Two PP filter halves, stacked on a membrane, must be joined for good and airtight without glue. The stack's rim is 27.6 mm in diameter and 3.6 mm thick, centred on the membrane's plane, with flat outer faces from 21.5 mm diameter outward. The halves already touch on a hard stop and must be held there, since that sets the membrane's seal. Inside pressure of 0.3 bar over a 25.3 mm circle pushes them apart with 15 N. The filter is handled with gloves, wiped with ethanol and irradiated. The yearly quantity is 20,000.

Screws or a snap ring would add pieces and could let the halves creep apart. I mould this ring directly round the stack while the mould holds the halves shut. It is PP like them, so the melt fuses with both rims and makes the joint airtight.

The section is a C. Its lips are 1.2 mm thick and reach 2 mm over each face, to an eye of 23.5 mm, so the joint holds by shape as well as by fusion. The outer wall is also about 1.2 mm thick, which keeps the flow even. Pulled by 15 N, its section of roughly 100 mm² sees only 0.15 MPa.

That gives a ring 30 mm across and 6 mm high. The outside tapers by 0.2 mm so that it leaves the mould, and the upper edge is rounded for gloves.

The model, in CadQuery:

```python
"""Filter ring."""

import cadquery as cq

FILTER_D = 30
FILTER_H = 6
FILTER_EYE = 23.5
HALF_D = 27.6
HALF_T = 1.8

eye, edge, rim, half = FILTER_EYE / 2, HALF_D / 2, FILTER_D / 2, FILTER_H / 2

result = (
    cq.Workplane("XZ")
    .polyline([
        (eye, -half), (rim, -half), (rim - 0.2, half), (eye, half),
        (eye, HALF_T), (edge, HALF_T), (edge, -HALF_T), (eye, -HALF_T),
    ])
    .close()
    .revolve(360, (0, 0, 0), (0, 1, 0))
    .faces(">Z")
    .edges(cq.selectors.RadiusNthSelector(-1))
    .fillet(0.5)
)
```
